The compartment from which customers take their ice cream: floor, side walls and front edge. x from its middle, y from the door's face, z from the ground, in mm.

- Customer's opening: 374 wide; a pane sinks to z 590 to open it. The pane's guides reach back to y 14.5.
- A separate back-and-roof panel, 400 wide, is welded in; its rear face is at y 245, its top at z 905. It is closed up to z 577, with a slot above.
- Underside at z 560, on a frame beam. Four M4 studs on 1.5 mm bases, welded under the floor at x ±175, y 102 and 123, hold it there.
- Cup sensor at y 170, z 665 and hand sensor at y 50, z 760, both on the right wall: 9 mm window, M3 screws 12 above and below.
- A 16 mm drain tube at x −165, y 200.
- Melted ice cream, wet cleaning, hands leaning in.
- 200 a year.

Hands and melted ice cream reach every surface, so the chamber is stainless sheet with as few seams as possible. Floor, both walls and front lip are cut as one 1.5 mm blank and folded; only the lip's two corners are welded. A lip cut straight up from the corner notches would stop 2.5 mm short of each wall, which is too wide a gap for a clean weld in 1.5 mm sheet. Above the notches it is therefore 2 mm longer at each end, which leaves 0.5 mm to weld. The notches themselves are filled with welding rod.

The walls stand 400 mm apart inside. That takes the back panel and leaves 13 mm beyond the opening on each side, so the customer doesn't face a sheet edge. The front is at y 18, which clears the pane's guides by 3.5 mm.

The lip is 16 mm high and ends at z 576, below the sunken pane at 590. Together with the closed foot of the back panel it holds about 1.3 L (400 × 224 × 14.5 mm) until the drain takes it away.

Hands meet the lip's upper edge and the walls' front edges when they lean in or wipe, and sheet left as it is cut could cut them. These edges are therefore deburred and rounded by at least 0.3 mm, on both sides of the sheet.

The drain hole is 16.2 mm for a tube welded in. The sensor windows are plain 9 mm holes, and the sensors sit outside the wall.

The part in FreeCAD (millimetres):

```python
"""Chamber. The solid's z starts at its underside, which stands 560 above the ground."""

import FreeCAD as App
import Part
from FreeCAD import Vector

BEND_RADIUS = {1: 1.5, 1.2: 1.5, 1.5: 2, 2: 2.5, 3: 4, 4: 5}  # inside, by thickness
CLEAR = {3: 3.4, 4: 4.5, 5: 5.5, 6: 6.6, 8: 9}  # clearance holes by thread
DRAIN = (16, 2, 25)
EDGE_BREAK = 0.3  # least rounding of the cut edges that a hand meets
CHAMBER_HALF, CHAMBER_FRONT, CHAMBER_Y, CHAMBER_Z, CHAMBER_T = 200, 18, 245, (560, 905), 1.5
CHAMBER_LIP, CHAMBER_DRAIN, CHAMBER_EYES = 16, (-165, 200), ((170, 665), (50, 760))  # the drain drips into a tray further down
UP = Vector(0, 0, 1)
LEFT = Vector(-1, 0, 0)
RIGHT = Vector(1, 0, 0)
REAR = Vector(0, 1, 0)


def block(x0, x1, y0, y1, z0, z1):
    corner = Vector(min(x0, x1), min(y0, y1), min(z0, z1))
    return Part.makeBox(abs(x1 - x0), abs(y1 - y0), abs(z1 - z0), corner)


def holes(d, points, depth, up=UP):
    """Holes with their mouths at the points, on a face that looks along up."""
    return [Part.makeCylinder(d / 2, depth, Vector(*p), up * -1) for p in points]


def folded(corners, t, normal):
    """The section of a sheet t thick that is folded at right angles; the corners are those of its middle line."""
    r = BEND_RADIUS[t]
    ways = [(b - a).normalize() for a, b in zip(corners, corners[1:])]
    lefts = [normal.cross(w) * (t / 2) for w in ways]
    sides = []
    for side in (1, -1):
        edges = []
        here = corners[0] + lefts[0] * side
        for k, corner in enumerate(corners[1:-1]):
            turn = ways[k].cross(ways[k + 1]).dot(normal)
            bend = r if turn * side > 0 else r + t
            tip = corner + (lefts[k] + lefts[k + 1]) * side
            start, end = tip - ways[k] * bend, tip + ways[k + 1] * bend
            centre = start + ways[k + 1] * bend
            middle = centre + (tip - centre).normalize() * bend
            edges.append(Part.LineSegment(here, start).toShape())
            edges.append(Part.Arc(start, middle, end).toShape())
            here = end
        edges.append(Part.LineSegment(here, corners[-1] + lefts[-1] * side).toShape())
        sides.append(edges)
    first = Part.LineSegment(corners[0] - lefts[0], corners[0] + lefts[0]).toShape()
    last = Part.LineSegment(corners[-1] + lefts[-1], corners[-1] - lefts[-1]).toShape()
    return Part.Face(Part.Wire(sides[0] + [last] + sides[1][::-1] + [first]))


def fold_along_x(points, t, x0, x1):
    return folded([Vector(x0, y, z) for y, z in points], t, RIGHT).extrude(RIGHT * (x1 - x0))


def fold_along_y(points, t, y0, y1):
    return folded([Vector(x, y0, z) for x, z in points], t, REAR).extrude(REAR * (y1 - y0))


def eye_holes(centre, t, up):
    """Window and screw holes of a photoelectric sensor."""
    screws = [(*centre[:2], centre[2] + dz) for dz in (-12, 12)]
    return holes(9, [centre], t, up) + holes(CLEAR[3], screws, t, up)


t, high = CHAMBER_T, CHAMBER_Z[1] - CHAMBER_Z[0]
wall, bend = CHAMBER_HALF + t / 2, t + BEND_RADIUS[t] + 0.5

# the corners of its front lip are welded shut
chamber = fold_along_y([(-wall, high), (-wall, t / 2), (wall, t / 2), (wall, high)], t, CHAMBER_FRONT + bend, CHAMBER_Y)
parts = [
    fold_along_x([(CHAMBER_FRONT + t / 2, CHAMBER_LIP), (CHAMBER_FRONT + t / 2, t / 2), (CHAMBER_FRONT + bend, t / 2)], t, bend - t - CHAMBER_HALF, CHAMBER_HALF + t - bend),
    block(0.5 - CHAMBER_HALF, CHAMBER_HALF - 0.5, CHAMBER_FRONT, CHAMBER_FRONT + t, bend, CHAMBER_LIP),  # above the corner notches the lip leaves 0.5 to weld at each wall
]
for s in (-1, 1):
    parts.append(block(s * CHAMBER_HALF, s * (CHAMBER_HALF + t), CHAMBER_FRONT, CHAMBER_FRONT + bend, bend, high))
chamber = chamber.multiFuse(parts).removeSplitter()

long_edges = [e for e in chamber.Edges if e.Length > CHAMBER_LIP]
lip_edges = [e for e in long_edges if abs(e.CenterOfMass.z - CHAMBER_LIP) < 0.1]
wall_edges = [
    e for e in long_edges
    if abs(e.CenterOfMass.y - CHAMBER_FRONT) < 0.1 and abs(e.CenterOfMass.x) > CHAMBER_HALF - 0.1
]
chamber = chamber.makeFillet(EDGE_BREAK, lip_edges + wall_edges)

cutters = holes(DRAIN[0] + 0.2, [(*CHAMBER_DRAIN, t)], t)
for y, z in CHAMBER_EYES:
    cutters += eye_holes((CHAMBER_HALF, y, z - CHAMBER_Z[0]), t, LEFT)
for cutter in cutters:
    chamber = chamber.cut(cutter)

result = chamber
Part.show(result)
```
